A crawler's camera is a gas-tight cartridge that slides forwards out of a bored riser. This piece is its middle, between neck and rear cap, round a motor and a circuit board. Distances in mm astern of the front axle.
- Riser: bore 46, from -33 to 15. Two M3 screws, one from each flank at 9, must lock the piece lengthwise but leave its angle free.
- Neck: stainless 316; male thread M41 x 1 from -16 to -11; O-ring from -21 to -19, for a 42 bore; shoulder at -22.5.
- Cap: male thread M43 x 1 from 23 to 31; O-ring from 33.5 to 35.5, for a 43.7 bore; collar at 37.
- Contents: up to 39 in diameter; the piece is slid over them from behind.
- 1 bar either way; up to 400 N forwards.
- Sewage outside. Both joints are opened for repair.
- 150 a year.

Everything here is round and concentric, so the tube is turned from hollow bar. Stainless 316 stands the sewage and keeps its walls stiff where two threads and two seal bores leave little metal. The neck is of the same steel, and such threads gall on each other, so they take anti-seize each time they are screwed together.

The outside is 45.9 mm, for a sliding fit in the riser; the bore is 40 mm, 0.5 mm clear of the contents all round. The length of 59.5 mm runs from the neck's shoulder to the cap's collar.

At each end the seal bore lies outside the thread and is wider, so the male thread passes it without touching. The thinnest wall, 1.1 mm over the rear seal, sees only 0.1 x 21.9/1.1 = 2 MPa at 1 bar.

A groove 3.2 mm wide and about 1 mm deep takes the lock screws' tips. As it runs all round, the tube can stand at any angle after tightening. A blind hole, 4 mm wide and 1.5 mm deep, takes a hook spanner.

The part in build123d (millimetres):

```python
"""Neck tube. Screws on the neck and takes the cap. z is the distance astern of the front axle."""

from typing import NamedTuple
from build123d import *

LEAD, EDGE = 0.5, 0.3                                                # lead-in chamfer, broken edge
PLATE_Y0 = -11
CAN_D = 46
LOCK_Y = 9
NECK_SHOULDER = 11.5
NECK_SEAL_D = 42
TUBE_THREAD = (41, 1)
TUBE_THREAD_L = 5
TUBE_Y1 = 37
NECK_THREAD = (43, 1)


def place(at, way, x_dir=None):
    return Plane(origin=at, x_dir=x_dir, z_dir=way).location


def section(*points):
    """The half section of a round piece, from corners (diameter, z) or (diameter, z, fillet)."""
    return rounded([(d / 2, z, sum(r)) for d, z, *r in points], Plane.XZ)


def groove_section(d0, d1, z0, width):
    return section((d0, z0), (d1, z0), (d1, z0 + width), (d0, z0 + width))


def rounded(corners, plane=Plane.XY):
    """A face through corners (u, v, radius)."""
    with BuildSketch(plane) as sketch:
        Polygon(*[c[:2] for c in corners], align=None)
        for u, v, r in corners:
            if r:
                fillet(sketch.vertices().sort_by_distance((u, v, 0))[0], r)
    return sketch.sketch


class Holes(NamedTuple):
    """Like holes. kind: drill, tap, ream, or bore (flat floor). sink: diameter of a countersink or lead-in. bore: counterbore."""
    what: str
    at: list
    way: tuple
    d: float
    depth: float
    kind: str = "drill"
    through: bool = False
    sink: float = 0
    bore: tuple = ()
    pitch: float = 0

    @property
    def core(self):
        return round(self.d - self.pitch + 0.01, 1) if self.kind == "tap" else self.d - 0.2 if self.kind == "ream" else self.d

    @property
    def drilled(self):
        return self.depth + (0 if self.through else {"tap": 1.6 * self.pitch, "ream": 0.6}.get(self.kind, 0))

    def profile(self):
        mouth = [(self.bore[0], 0), (self.bore[0], -self.bore[1]), (self.d, -self.bore[1])] if self.bore else \
            [(self.sink, 0), (self.d, (self.d - self.sink) / 2)] if self.sink else [(self.d, 0)]
        if self.through or self.kind == "bore":
            return section((0, 0), *mouth, (self.d, -self.depth), (0, -self.depth))
        pilot = [(self.core, -self.depth), (self.core, -self.drilled)] if self.drilled > self.depth else []
        return section((0, 0), *mouth, (self.d, -self.depth), *pilot, (0, -self.drilled - 0.3 * self.core))

    def seats(self, frame=Location(), lift=0.0):
        """Where the screws in these holes bear."""
        drop = self.bore[1] if self.bore else 0.1 if self.sink > self.d + 2 else 0
        return [frame * place(p, -Vector(self.way)) * Pos(0, 0, lift - drop) for p in self.at]


def drill(*groups):
    """Cuts the holes from the piece that is being built."""
    for holes in groups:
        tool = Solid.revolve(holes.profile().face(), 360, Axis.Z)
        add([tool.moved(place(p, -Vector(holes.way))) for p in holes.at], mode=Mode.SUBTRACT)


CAP_SEAL_D = 43.7
NECK_THREAD_Y = (23, 32.5)
TUBE_D, TUBE_BORE, TUBE_Y0, TUBE_THREAD_Y = CAN_D - 0.1, TUBE_THREAD[0] - TUBE_THREAD[1], PLATE_Y0 - NECK_SHOULDER, (PLATE_Y0 - TUBE_THREAD_L - 1, PLATE_Y0 + 1)
TUBE_SPANNER_HOLE = Holes("hole for a hook spanner", [(TUBE_D / 2, 0, 0)], (-1, 0, 0), 4, 1.5, "bore")

front, thread, core = TUBE_THREAD[0], NECK_THREAD[0], NECK_THREAD[0] - NECK_THREAD[1]
with BuildPart() as part:
    revolve(section((NECK_SEAL_D + 2 * LEAD, TUBE_Y0), (TUBE_D - 2 * EDGE, TUBE_Y0), (TUBE_D, TUBE_Y0 + EDGE), (TUBE_D, TUBE_Y1 - EDGE), (TUBE_D - 2 * EDGE, TUBE_Y1),
                    (CAP_SEAL_D + 2 * EDGE, TUBE_Y1), (CAP_SEAL_D, TUBE_Y1 - LEAD), (CAP_SEAL_D, NECK_THREAD_Y[1]), (thread, NECK_THREAD_Y[1]), (thread, NECK_THREAD_Y[0] - 1),
                    (core, NECK_THREAD_Y[0] - 1), (core, NECK_THREAD_Y[0] - 4), (TUBE_BORE, NECK_THREAD_Y[0] - 4), (TUBE_BORE, TUBE_THREAD_Y[1]), (front, TUBE_THREAD_Y[1]),
                    (front, TUBE_THREAD_Y[0]), (NECK_SEAL_D, TUBE_THREAD_Y[0]), (NECK_SEAL_D, TUBE_Y0 + 1)), Axis.Z)
    revolve(groove_section(CAN_D - 2, CAN_D, LOCK_Y - 1.6, 3.2), Axis.Z, mode=Mode.SUBTRACT)    # for the lock screws
    drill(TUBE_SPANNER_HOLE)

result = part.part
```
